On top of a training vehicle stands a flat steel plate, 138 mm long and 156 mm wide. A lidar has to be mounted above it so that it sees horizontally all round.

Heights count from the plate's top. Two satellite antennas nearby reach 66 mm. The lidar's window begins 20 mm above its own base.

The plate has four 4.5 mm holes, 42 mm fore and aft and 52 mm left and right of the centre. The lidar is 108 mm across, weighs 0.9 kg and takes three M4 screws from below on an 80 mm circle, one of them toward the front.

Students take the lidar off and refit it, so screws and nuts must be reachable with hand tools. Bumps reach three times gravity. Outdoor use, dry weather. 200 a year.

The window must start above 66 mm, so the lidar's base has to stand higher than 46 mm. I set it at 54 mm, which gives 8 mm of clear view over the antennas.

One folded strip of 3 mm 5052 aluminium does this: a top, two side walls and two feet. The alloy bends well, and the piece weighs about 0.3 kg high up on the vehicle. It is laser-cut, folded and powder coated.

The strip is 126 mm long and 140 mm wide, so the 108 mm lidar is supported all round and the bracket stays within the plate. The 26 mm feet turn inward, which puts their holes at 52 mm without widening the footprint.

Front and rear stay open. Fingers and a short hexagon key reach the lidar's three screws under the top, and a 7 mm spanner reaches the nuts on the feet, 21 mm in from the open ends. At three times gravity the lidar weighs only 26 N, so two plain walls suffice.

The model, in CadQuery:

```python
"""Lidar bracket."""

import cadquery as cq

SIDES = (-1, 1)  # right, left
ENDS = (-1, 1)  # rear, front
SHEET = 3.04
CLEAR = {3: 3.4, 4: 4.5, 5: 5.5, 6: 6.6, 8: 9, 10: 11}  # clearance holes
LIDAR_BRACKET_L, LIDAR_BRACKET_W, LIDAR_BRACKET_H, LIDAR_FOOT = 126, 140, 54, 26
LIDAR_FEET, LIDAR_CIRCLE = [(e * 42, s * 52) for e in ENDS for s in SIDES], 80


def folded_box(width, low, high, radius):
    """A block along X with its four long edges rounded."""
    return (
        cq.Workplane("XY", origin=(0, 0, low))
        .box(LIDAR_BRACKET_L, width, high - low, centered=(True, True, False))
        .edges("|X")
        .fillet(radius)
    )


foot = LIDAR_BRACKET_W / 2 - LIDAR_FOOT

outside = folded_box(LIDAR_BRACKET_W, 0, LIDAR_BRACKET_H, 2 * SHEET)
inside = folded_box(LIDAR_BRACKET_W - 2 * SHEET, SHEET, LIDAR_BRACKET_H - SHEET, SHEET)
gap = cq.Workplane("XY").box(LIDAR_BRACKET_L, 2 * foot, 2 * SHEET, centered=(True, True, False))

foot_holes = cq.Workplane("XY").pushPoints(LIDAR_FEET).circle(CLEAR[4] / 2).extrude(SHEET)
lidar_holes = (
    cq.Workplane("XY", origin=(0, 0, LIDAR_BRACKET_H))
    .polarArray(LIDAR_CIRCLE / 2, 0, 360, 3)
    .circle(CLEAR[4] / 2)
    .extrude(-SHEET)
)

bracket = outside.cut(inside).cut(gap).cut(foot_holes).cut(lidar_holes)

result = bracket
```
